A rack battery module has a U-shaped steel base that is open at the top. This part closes it and ties the inner sheets together. We build 4,000 a year.

Sizes are from the front face (back), the centre line (x, right positive) and the underside (up).
- Base walls: outer faces 433 mm apart, ending 75 mm up. Close all above them from 30 to 375 mm back.
- Rack ears lie flat on the sides, so nothing may stand outside 433 x 86.5 mm.
- M3 threads wait under the top, in sheets that reach 85.3 mm up: x -8 at 55, 167.5 and 280 back; x ±72 and ±204 at 302; x 0 and ±162 at 367.
- More M3 threads lie behind each side, 79.5 up, at 60, 202.5 and 345 back.
- As a tower, half of 21.6 kg hangs on a foot with two M5 screws, x -204, 173 and 219 back.
- Used indoors; exposed metal must be earthed.

The inner sheets end 85.3 mm up and the outside may reach 86.5, so the top can be 1.2 mm thick. I use galvanised steel, which needs no paint and bonds to earth through its zinc. At 4,000 a year a sheet of this size is laser cut and bent on a press brake; a die for it would cost too much.

Two bends give sides 11.5 mm high. They meet the base walls edge to edge at 75 mm, so the ears lie on one flat face.

All 16 M3 holes are countersunk to 5.4 mm through the 1.2 mm sheet. Undercut flat heads then finish flush on top and sides.

The tower foot puts 21.6 x 9.81 / 2 = 106 N on two M5 screws. A thread cut in 1.2 mm sheet would have only one and a half turns, so the two holes are 6.4 mm, for self-clinching nuts pressed in from inside.

The model, in CadQuery:

```python
"""Cover."""

import cadquery as cq

WIDTH, DEPTH, HEIGHT = 433, 375, 86.5  # EIA-310 2U bay: 450 x 88.9
SIDE = WIDTH / 2
FRONT = 30  # depth of the bezels
T = 1.2
BEND_R = 1.2
CORNER = BEND_R + T
SEAM_Z, LAP_SCREW_Z = 75, 79.5
LAP_SCREW_Y = (60, 202.5, 345)
EAR_PITCH = 46
STAND_X, STAND_Y = -204, 196  # M5, for the ears used as tower feet
DIVIDER_SCREW_X, DIVIDER_SCREW_Y = -8, (55, 167.5, 280)
BULKHEAD_SCREW_X = (-204, -72, 72, 204)
BULKHEAD_SCREW_Y = 302
REAR_SCREW_X, REAR_SCREW_Y = (-162, 0, 162), 367
SINK_D = 5.4
SINK_HOLE = 3.7
SINK_ANGLE = 90
M5_CLINCH = 6.4
BOTH = (-1, 1)

DIVIDER_TOP = [(DIVIDER_SCREW_X, y) for y in DIVIDER_SCREW_Y]
BULKHEAD_TOP = [(x, BULKHEAD_SCREW_Y) for x in BULKHEAD_SCREW_X]
REAR_TOP = [(x, REAR_SCREW_Y) for x in REAR_SCREW_X]
TOP_NUTS = [(STAND_X, STAND_Y + end * EAR_PITCH / 2) for end in BOTH]


def block(width, height, radius):
    """A block from the seam up, its two long top edges rounded."""
    return (
        cq.Workplane("XY", origin=(0, FRONT, SEAM_Z))
        .box(width, DEPTH - FRONT, height, centered=(True, False, False))
        .edges(">Z and |Y")
        .fillet(radius)
    )


top = cq.Workplane("XY", origin=(0, 0, HEIGHT))
right = cq.Workplane("YZ", origin=(SIDE, 0, 0))
left = cq.Workplane("ZY", origin=(-SIDE, 0, 0))

cover = block(WIDTH, HEIGHT - SEAM_Z, CORNER).cut(
    block(WIDTH - 2 * T, HEIGHT - SEAM_Z - T, BEND_R)
)

cover = (
    cover.copyWorkplane(top)
    .pushPoints(DIVIDER_TOP + BULKHEAD_TOP + REAR_TOP)
    .cskHole(SINK_HOLE, SINK_D, SINK_ANGLE, depth=T)
    .copyWorkplane(right)
    .pushPoints([(y, LAP_SCREW_Z) for y in LAP_SCREW_Y])
    .cskHole(SINK_HOLE, SINK_D, SINK_ANGLE, depth=T)
    .copyWorkplane(left)
    .pushPoints([(LAP_SCREW_Z, y) for y in LAP_SCREW_Y])
    .cskHole(SINK_HOLE, SINK_D, SINK_ANGLE, depth=T)
    .copyWorkplane(top)
    .pushPoints(TOP_NUTS)
    .hole(M5_CLINCH, depth=T)
)

result = cover
```
